A gripper's opening speed is set by a small screw valve built into its housing. Depths are from the housing's side face.

- The hole is 3 mm to 4.6 mm deep, M2 x 0.25 to 7.3 mm, then 1.75 mm, and meets the edge of a 1 mm seat at 8.0 mm.
- Air at up to 6 bar enters from the side at 6.2 to 7.8 mm and leaves through the seat.
- A fixed collar with a 2 mm bore, from 0.4 to 1.5 mm deep, is the outward stop and keeps the valve captive.
- Two turns go from shut to fully open, with at least 0.08 mm² of opening.
- Sealing is by a 2 x 0.6 mm O-ring, turning by a 0.9 mm hexagon key.
- 3,000 a year.

Two turns of a 0.25 mm pitch lift the needle only 0.5 mm, so the taper sets how finely it meters. At 3° a side the gap grows to π x 1 x 0.5 x tan 3° = 0.08 mm², spread over the whole two turns.

The needle is turned from C360 brass, which cuts cleanly at this size, and the hexagon is broached 1 mm deep. A 1.9 mm neck stands in the collar, so the key reaches it from outside. Behind the neck a 2.92 mm head backs against the collar when the valve is open.

The head carries the O-ring in a groove with a 2.1 mm floor. The ring works in the smooth 3 mm bore outside the thread, so it never crosses a crest. A 1.6 mm relief separates head and thread. The tip ends at 8.5 mm and stays inside the seat even when open.

The part in OpenSCAD (millimetres):

```openscad
// Needle.

$fn = 96;
eps = 0.01;

M2 = 2;
FINE = 0.25;  // pitch of the needle's M2 thread
SLIDE = 0.08;  // play of the head in the housing's bore, taken off the head, before the housing is anodised
BREAK = 0.2;  // chamfer on edges, small pins and holes
DRILL_POINT = 140;
LOCK_KEY = 0.9;
NEEDLE_BORE = 3;
NEEDLE_DRILL = 7.9;
SEAT_D = 1;
COLLAR_L = 1.5;
NEEDLE_SUNK = 0.1;
NEEDLE_NECK = 1.9;  // its neck stands in the collar
NEEDLE_SOCKET = 1;  // depths of the hexagon for the 0.9 mm key,
NEEDLE_PILOT = 1.3;  // and of its hole
NEEDLE_GLAND_AT = 1.9;
NEEDLE_GLAND_W = 0.8;
NEEDLE_GLAND_D = 2.1;
NEEDLE_HEAD = 3.1;  // ends of head, thread and tip
NEEDLE_SCREW = 5.8;
NEEDLE_L = 8.5;
NEEDLE_RELIEF_D = 1.6;
NEEDLE_RELIEF_W = 1.4;
NEEDLE_TAPER = 3;  // degrees a side
NEEDLE_LIFT = 0.5;  // two turns open 0.08 mm2, and a quarter turn gives a stroke of about 0.2 s

// Length of a drill's point.
function point_depth(d) = d / 2 / tan(DRILL_POINT / 2);

// The four corners of a groove in a diameter d.
function gland(at, d, floor_d, width) =
    [[d / 2, at], [floor_d / 2, at], [floor_d / 2, at + width], [d / 2, at + width]];

SEAT_AT = NEEDLE_DRILL + point_depth(M2 - FINE - SEAT_D);

// The needle's diameter along its taper, which meets the seat's edge after NEEDLE_LIFT.
function taper_d(at) = SEAT_D + 2 * (SEAT_AT - NEEDLE_LIFT - at) * tan(NEEDLE_TAPER);

// A drilled hole along +z, with a chamfered mouth and the drill's point.
module bored(d, depth) {
    rotate_extrude()
        polygon([
            [0, -eps],
            [d / 2 + BREAK, -eps],
            [d / 2 + BREAK, 0],
            [d / 2, BREAK],
            [d / 2, depth],
            [0, depth + point_depth(d)]
        ]);
}

module needle_outline() {
    head = NEEDLE_BORE - SLIDE;
    relief = NEEDLE_HEAD + NEEDLE_RELIEF_W;
    polygon([
        [0, NEEDLE_SUNK],
        [NEEDLE_NECK / 2, NEEDLE_SUNK],
        [NEEDLE_NECK / 2, COLLAR_L],
        [head / 2, COLLAR_L],
        each gland(NEEDLE_GLAND_AT, head, NEEDLE_GLAND_D, NEEDLE_GLAND_W),
        [head / 2, NEEDLE_HEAD - BREAK],
        [head / 2 - BREAK, NEEDLE_HEAD],
        [NEEDLE_RELIEF_D / 2, NEEDLE_HEAD],
        [NEEDLE_RELIEF_D / 2, relief],
        [M2 / 2, relief],
        [M2 / 2, NEEDLE_SCREW - BREAK],
        [M2 / 2 - BREAK, NEEDLE_SCREW],
        [taper_d(NEEDLE_SCREW) / 2, NEEDLE_SCREW],
        [taper_d(NEEDLE_L) / 2, NEEDLE_L],
        [0, NEEDLE_L]
    ]);
}

module needle() {
    difference() {
        rotate_extrude() needle_outline();
        translate([0, 0, NEEDLE_SUNK]) {
            // half a facet round, so that no corner of the hole touches a flat of the hexagon
            rotate([0, 0, 180 / $fn]) bored(LOCK_KEY, NEEDLE_PILOT);
            translate([0, 0, -eps])
                cylinder(r = LOCK_KEY / 2 / cos(30), h = NEEDLE_SOCKET + eps, $fn = 6);
        }
    }
}

needle();
```
